- Eases the bend of a cable where it leaves an instrument case. Clamping jaws inside the case take the pull, so the bush carries bending only.
- Datum: outer face of the case's rear wall at the seam, on the cable's axis.
- Cable: 6 mm PVC, threaded through before its plug is fitted.
- Wall: 2.3 thick, split at the cable's axis into two half-round seats that make an 8.2 hole. Both halves lean inward by 4° away from the seam.
- Inside, the jaws begin 4.7 from the datum.
- Outside, up to 25 mm may be used.
- The bush is laid in one half and shut in by the other.
- 4,000 a year, 0 to 40 °C.

Since the wall closes round it in two halves, the bush can be one piece with a groove, and no nut or glue is needed. TPE is soft enough to bend with the cable.

The groove's neck is 8.4, so the 8.2 hole squeezes it by 0.2. Flanges of 11 mm hold it on both sides. The groove is 2.7 wide because the wall leans: 5.5 from the axis it has moved in by 5.5 x tan 4° = 0.4, on top of its 2.3. The inner flange, 1.6 thick, ends 4.3 in, clear of the jaws.

Outside, a 10 mm tail thins to 7.8 across, so it grows more flexible toward its tip. The bore narrows from 6.0 to 5.7 there and hugs the cable; the same taper lets the mould's pin draw out toward the inside.

The part in CadQuery (millimetres):

```python
"""Bush."""

import cadquery as cq

LEAD_D = 6
BUSH_D, BUSH_NECK_D, BUSH_NECK_L, BUSH_FLANGE, BUSH_TAIL, BUSH_TIP_D = 11, 8.4, 2.7, 1.6, 10, 7.8


def bush_bore():
    """It narrows toward the tail, where it hugs the lead."""
    front = -BUSH_NECK_L - BUSH_FLANGE
    return (
        cq.Workplane("XZ")
        .polyline([(0, front), (LEAD_D / 2, front), (LEAD_D / 2 - 0.15, BUSH_TAIL), (0, BUSH_TAIL)])
        .close()
        .revolve(360, (0, 0, 0), (0, 1, 0))
    )


flange, neck = BUSH_D / 2, BUSH_NECK_D / 2
front = -BUSH_NECK_L - BUSH_FLANGE
bush = (
    cq.Workplane("XZ")
    .polyline([
        (0, front), (flange, front), (flange, -BUSH_NECK_L), (neck, -BUSH_NECK_L), (neck, 0), (flange, 0), (flange, BUSH_FLANGE),
        (flange - 0.8, BUSH_FLANGE + 0.8), (BUSH_TIP_D / 2, BUSH_TAIL), (0, BUSH_TAIL),
    ])
    .close()
    .revolve(360, (0, 0, 0), (0, 1, 0))
    .cut(bush_bore())
)

result = bush
```
